An underslung crane's runway, an I-beam with a 122 mm wide top flange, hangs from roof beams 300 mm wide and 400 mm deep that cross it. We need the piece that ties the flange to one side face of a roof beam, two per crossing, 1,800 a year. Taking the top of the flange as zero, the roof beam starts 20 mm above it; M20 anchors go into its side face and must sit at least 80 mm from its lower edge. Each piece stands 5 mm off the side face, and packers fill the gap. With the crane at the end of its track one piece can carry 85 kN, and the runway must still shift 15 mm to either side during erection, indoors.

The load is a straight pull between a flange and a vertical face, so a flat plate does it: 300 x 260 x 10 mm, laser cut from S235 and welded across the flange. The narrowest loaded section is at that weld, 122 x 10 mm, where 85 kN gives 70 MPa.

Four anchors share the load at 21 kN each, about 106 MPa of bearing on 20 x 10 mm. They sit in two rows, 110 and 200 mm above the flange, so the lower row is 90 mm inside the roof beam's edge.

Each hole is a horizontal slot, 52 x 22 mm. An M20 anchor can move 16 mm either way in it, which covers the sideways setting. The slots give almost nothing vertically, so the load bears on their edges and can't creep down. Height is set by drilling the anchor holes after the runway has been levelled. Across a row of slots 196 mm of plate remains, at 43 MPa.

CAD program (build123d, mm):

```python
"""Hanger plate, drawn lying flat: y is the height above the flange.

Its anchors are drilled when the runway has been levelled; the slots then set the runway sideways, and packers fill the gap to the roof beam.
"""

from build123d import *

HANGER_W = 300
HANGER_H = 260
HANGER_T = 10
HANGER_HOLES = [(x, y) for x in (-90, 90) for y in (110, 200)]
HANGER_SLOT = (52, 22)
CUT = Mode.SUBTRACT


def slot_face(length, width):
    with BuildSketch() as slot:
        SlotOverall(length, width)
    return slot.sketch


with BuildPart() as part:
    Box(HANGER_W, HANGER_H, HANGER_T, align=(Align.CENTER, Align.MIN, Align.MIN))
    for spot in HANGER_HOLES:
        extrude(Pos(*spot) * slot_face(*HANGER_SLOT), HANGER_T, mode=CUT)

result = part.part
```
